- Middle section of a high-pressure metering pump. It joins the seal and pump head in front to the drive behind, in line.
- Datum: pump axis, z=0 at the front face of a mounting plate, forward positive, mm.
- Plate: 3 thick, hole 20.2.
- Drive housing behind the plate: register 20 across, z=-5.3 to -3.
- Seal support in front: seats at z=40, with a spigot 15.95 across that reaches back to 38.5.
- Moving inside: a nut 15.94 across, up to z=7, and a plunger holder 15.6 across in front of it.
- Return spring: 14 across, z=14 to 38.5, up to 46 N.
- Two M4 screws, 14 either side of the axis, run from the head to the drive housing and pull the stack together against 2,000 N, which is 600 bar on the seal's bore, 6.5 across.
- Solvent may weep past the seal. The axis lies level, with the screws left and right of it and a leak pan below. Output: 3,000 a year.

The plunger's seal wears on one side if head and drive are out of line, so alignment decides this piece. A single 16 mm bore runs right through. It guides the nut at the front of its stroke, gives the spring 1 mm of room all round and takes the seal support's spigot at the front end. A rear spigot, 19.95 mm across and 5 mm long, passes the plate and enters the drive housing. Spigot and bore are turned in one chucking, so they share an axis.

The body is 36 mm across and 40 mm long. The two screws pass through it in 4.5 mm holes, which leave 3.75 mm to the bore and 1.75 mm outside. They carry the 2,000 N, about 1,000 N each, while the housing is only squeezed, so it needs no threads of its own.

Stainless steel 303 turns freely and doesn't mind the solvent that a worn seal lets through.

In a closed bore that solvent would gather under the spring and creep past the nut, which has 0.06 mm of play, into the drive. So a 4 mm drain crosses the bore upright at z=30, ahead of the nut and the plunger holder, and a leak drips from its lower end toward the pan. It goes through both 10 mm walls, because the two screws let the housing go in either way up, and a single hole could end up on top. Both holes are deburred inside.

CAD program (CadQuery, mm):

```python
"""Spring housing."""

import cadquery as cq

HEAD_D, HEAD_SCREW_R, NUT_BORE, HEAD_SPIGOT = 36, 14, 16, 20
SUPPORT_Z = 40
SPIGOT_LENGTH = 5
CHAMFER = 0.3
HEAD_SCREW_HOLE_D = 4.5

HEAD_SCREWS = [(-HEAD_SCREW_R, 0), (HEAD_SCREW_R, 0)]

HOUSING_DRAIN_Z, HOUSING_DRAIN_D = 30, 4

# Head and spigot
housing = (
    cq.Workplane("XY")
    .circle(HEAD_D / 2)
    .extrude(SUPPORT_Z)
    .edges("%CIRCLE")
    .chamfer(CHAMFER)
)
spigot = (
    cq.Workplane("XY")
    .circle((HEAD_SPIGOT - 0.05) / 2)
    .extrude(-SPIGOT_LENGTH)
    .faces("<Z")
    .edges()
    .chamfer(CHAMFER)
)
housing = housing.union(spigot)

# Spring bore, chamfered at both ends
housing = (
    housing.faces(">Z")
    .workplane(origin=(0, 0, 0))
    .hole(NUT_BORE)
    .edges("%CIRCLE")
    .edges(cq.selectors.RadiusNthSelector(0))
    .chamfer(CHAMFER)
)

# Head screw holes
housing = (
    housing.faces(">Z")
    .workplane(origin=(0, 0, 0))
    .pushPoints(HEAD_SCREWS)
    .hole(HEAD_SCREW_HOLE_D)
)

# drains the bore, either way up; deburred inside
drain = (
    cq.Workplane("XZ", origin=(0, 0, HOUSING_DRAIN_Z))
    .circle(HOUSING_DRAIN_D / 2)
    .extrude(HEAD_D, both=True)
)

result = housing.cut(drain)
```
